- Carries a geared motor on its machine and holds the output shaft's bearings.
- Datum: the machine's mounting face, plus toward the motor.
- Machine: 60 mm bore, four M5 screws on a 75 mm circle on the diagonals, driven from the motor side.
- Load at peak: 630 N across the shaft, 29.5 mm ahead of the face, and 14 Nm.
- Two taper bearing cups, 42 x 12 mm, at -3 to 9 and 25.5 to 37.5 mm, pushed toward each other. They warm by up to 50 K.
- Gear housing: spigot 56 mm, 4.5 mm long, joint at 48.5 mm with a 56 x 1.5 O-ring; four M5 screws on an 80 mm circle on the diagonals, driven from the machine side. It bears only on a neck 63 mm across; the screws cross a 4.5 mm gap outside that, and their threads start at 53 mm.
- Planet carrier: 45 mm across, turns inside the housing from 41.5 mm on.
- Seal cover at -9.5 mm: four M3 screws on a 51 mm circle.
- Grease goes in from one side through an M10 x 1 plug.
- Room: 45 mm to each side. 3,000 a year.

Ductile iron grows with the bearings. In aluminium, 50 K would take 0.023 mm off the cups' 0.03 mm press fit. The hollow, lugged shape is sand-cast round a single core.

Both sets of M5 screws must be driven from between the two joints. The 72 mm square body is therefore waisted at its corners, leaving lugs 6 mm thick at the machine and 7 mm at the gear housing, with 35.5 mm between them. The waist still leaves about 6 mm of wall over the bearings, and a web on each side ties the ends together. The seats behind the lugs are spot-faced.

The rear lugs have nothing behind them at their screws, which pull 8.5 mm outside the neck. These screws are therefore tightened to only 4 N m, which gives about 4 kN each. That bends a lug with 34 N m; over the 25 mm between the webs, 7 mm thick, this makes about 170 MPa, and ductile iron 400-15 yields at 250 MPa. The usual 6 N m would reach that. At 4 N m, friction on the neck still holds about 70 N m, against a load of 14 N m.

A 37 mm bore between the cups leaves a shoulder for each. The 59.98 mm pilot and the front seat are cut in one chucking; the rest is bored while that pilot is held, which keeps both bearings in line with the machine's bore.

The plug's thread lies in one web, in a flat recess, and a 4 mm hole leads on to the bore.

The part in CadQuery (millimetres):

```python
"""Output housing."""

from math import cos, radians, sin, tan
import cadquery as cq

PRESS = 0.03
EDGE = 0.5  # lead-in chamfer
PITCH = {2: 0.4, 3: 0.5, 4: 0.7, 5: 0.8, 10: 1, 20: 1}  # M10 and M20 are fine threads
CLEAR = {2: 2.4, 3: 3.4, 4: 4.5, 5: 5.5}
B32004 = (20, 42, 15)
ORING_STEP = 2.3
ORING_W = 2.1
ADAPTER_T = 23
GEAR_SQUARE = 72
GEAR_CORNER_D = 92
GEAR_L = 37.5
NECK_L = 4.5
CASE_PCD = 80
GEAR_SPIGOT_D = 56
GEAR_SPIGOT_L = 4.5
OUT_L, FRONT_LUG_T, REAR_LUG_T, OUT_PILOT, OUT_PILOT_L, OUT_PCD = 48.5, 6, 7, 60, 9.5, 75
WEB_HALF, WAIST_AT, WAIST_R, CAST_R, CAST_DRAFT, LUG_STOCK = 11.5, 18, 14, 2.5, 1, 0.8
SPOT_D, SPOT_AT = 50, 56  # the seats behind the lugs are arcs of this circle
PLUG_X = -101
PLUG_RECESS = (18, 1.5)
PLUG_THREAD = 8
X_FRONT_CONE, X_REAR_CONE = -119.5, -88
COVER_PCD = 51
X_GEAR = -ADAPTER_T
X_OUT = X_GEAR - GEAR_L - NECK_L - OUT_L


def polar(r, angle):
    return r * cos(radians(angle)), r * sin(radians(angle))


def circle_of(r, count, start=0):
    return [polar(r, start + 360 * k / count) for k in range(count)]


def steps(z, *runs, bore=False, edge=EDGE):
    """A turned contour as (diameter, z) points from z through (diameter, end) runs; its outer edges are chamfered."""
    side, points = -1 if bore else 1, []
    for k, (d, end) in enumerate(runs):
        before, after = (runs[j][0] if 0 <= j < len(runs) else d - side * 99 for j in (k - 1, k + 1))
        lead, tail = (max(0, min(edge, side * (d - other) / 4, (end - z) / 4)) for other in (before, after))
        points += [(d - side * 2 * lead, z), (d, z + lead)] if lead else [(d, z)]
        points += [(d, end - tail), (d - side * 2 * tail, end)] if tail else [(d, end)]
        z = end
    return points


def spigot(z, *runs, edge=EDGE):
    """A contour that ends against a face, and so has no chamfer there."""
    return steps(z, *runs, edge=edge)[:-2] + [runs[-1]]


def half_section(outside, inside=None):
    """The section between two turned contours, to revolve about z; without the inner one it reaches the axis."""
    inside = inside or [(0, outside[0][1]), (0, outside[-1][1])]
    return cq.Workplane("XZ").polyline([(d / 2, z) for d, z in outside + inside[::-1]]).close()


def turned_away(contour):
    """The section of all that lies outside a turned contour."""
    return half_section([(200, contour[0][1]), (200, contour[-1][1])], contour)


def drilled_depth(size, thread):
    return thread + 2.5 * PITCH[size]


def drill_point(d):
    return d / 2 / tan(radians(70))


def tapped_hole(size, thread):
    """A blind tapped hole that runs from z = 0 toward -z."""
    core, depth = size - PITCH[size], drilled_depth(size, thread)
    return half_section(
        [(0, -depth - drill_point(core)), (core, -depth), (core, -thread), (size, -thread), (size, 0)], [(0, 0)]
    ).revolve()


CASE_SCREWS = circle_of(CASE_PCD / 2, 4, 45)
OUT_HOLES = circle_of(OUT_PCD / 2, 4, 45)
COVER_SCREWS = circle_of(COVER_PCD / 2, 4, 45)
OUT_NOSE = spigot(-OUT_PILOT_L, (OUT_PILOT - 0.02, 0))  # pilot 60 g6
CUP_SEAT = B32004[1] - PRESS
OUT_BORE = steps(-OUT_PILOT_L, (CUP_SEAT, X_FRONT_CONE + B32004[2] - X_OUT), (37, X_REAR_CONE - X_OUT), (CUP_SEAT, OUT_L - 9), (47, OUT_L - GEAR_SPIGOT_L - 0.3),
                 (GEAR_SPIGOT_D, OUT_L - ORING_W), (GEAR_SPIGOT_D + ORING_STEP, OUT_L), bore=True)
PLUG_PLANE = cq.Plane(origin=(PLUG_RECESS[1] - GEAR_SQUARE / 2, 0, PLUG_X - X_OUT), xDir=(0, 0, 1), normal=(-1, 0, 0))
COVER_THREAD, FILL_D = 7, 4


def drafted_block(half_width, z0, z1, slope):
    """A long block across the housing that narrows (or, with a negative slope, widens) upward and downward from the parting."""
    return (
        cq.Workplane("XZ", origin=(0, 0, (z0 + z1) / 2))
        .rect(2 * half_width, z1 - z0)
        .extrude(GEAR_SQUARE / 2, taper=slope)
        .mirror("XZ", union=True)
    )


def waist_relief():
    """One of the four hollows between the lugs, with the casting's draft and fillets."""
    far = GEAR_SQUARE / 2 + 12
    out = WEB_HALF - (WAIST_AT - WEB_HALF) * 12 / (GEAR_SQUARE / 2 - WAIST_AT)
    front, rear = FRONT_LUG_T + LUG_STOCK, OUT_L - REAR_LUG_T - LUG_STOCK
    slope = tan(radians(CAST_DRAFT))
    y0, y1 = 0, far + 10
    rise0, rise1 = ((y - GEAR_SQUARE / 2) * slope for y in (y0, y1))
    between_lugs = (
        cq.Workplane("YZ")
        .polyline([(y0, front - rise0), (y1, front - rise1), (y1, rear + rise1), (y0, rear + rise0)])
        .close()
        .extrude(far + 10)
    )
    return (
        cq.Workplane("XY")
        .polyline([(out, far), (WAIST_AT, WAIST_AT), (far, out), (far, far)])
        .close()
        .extrude(OUT_L)
        .edges(cq.selectors.NearestToPointSelector((WAIST_AT, WAIST_AT, OUT_L / 2)))
        .fillet(WAIST_R)
        .intersect(between_lugs)
        .edges("not |Z")
        .filter(lambda e: max(e.Center().x, e.Center().y) < far - 1)
        .fillet(CAST_R)
    )


def output_casting():
    corners = cq.Workplane("XY", origin=(0, 0, -10)).circle(GEAR_CORNER_D / 2).extrude(OUT_L + 20)
    pilot = cq.Workplane("XY").circle(OUT_PILOT / 2).extrude(-OUT_PILOT_L)
    reliefs = waist_relief().mirror("YZ", union=True).mirror("XZ", union=True)
    return (
        drafted_block(GEAR_SQUARE / 2 + 0.3, -0.7, OUT_L + 0.7, CAST_DRAFT)
        .intersect(corners)
        .edges("|Z")
        .filter(lambda e: abs(e.Center().y) > 1)
        .fillet(2)
        .union(pilot)
        .cut(reliefs)
    )


housing = (
    output_casting()
    .cut(cq.Workplane("XY", origin=(0, 0, OUT_L)).circle(100).extrude(5))
    .cut(turned_away(OUT_NOSE).revolve())
    .cut(half_section(OUT_BORE).revolve())
)
for z, depth, holes in ((FRONT_LUG_T, 4, OUT_HOLES), (OUT_L - REAR_LUG_T, -4, CASE_SCREWS)):
    lug_face = cq.Workplane("XY", origin=(0, 0, z))
    housing = housing.cut(lug_face.pushPoints(circle_of(SPOT_AT, 4, 45)).circle(SPOT_D / 2).extrude(depth))
    housing = housing.cut(lug_face.pushPoints(holes).circle(CLEAR[5] / 2).extrude(-2 * depth))

cover_hole = tapped_hole(3, COVER_THREAD).rotate((0, 0, 0), (1, 0, 0), 180)
for x, y in COVER_SCREWS:
    housing = housing.cut(cover_hole.translate((x, y, -OUT_PILOT_L)))

housing = (
    housing
    .cut(cq.Workplane(PLUG_PLANE).circle(PLUG_RECESS[0] / 2).extrude(5))
    .cut(cq.Workplane(obj=tapped_hole(10, PLUG_THREAD).val().moved(PLUG_PLANE.location)))
    .cut(cq.Workplane(PLUG_PLANE).circle(FILL_D / 2).extrude(-20))
)

result = housing
```
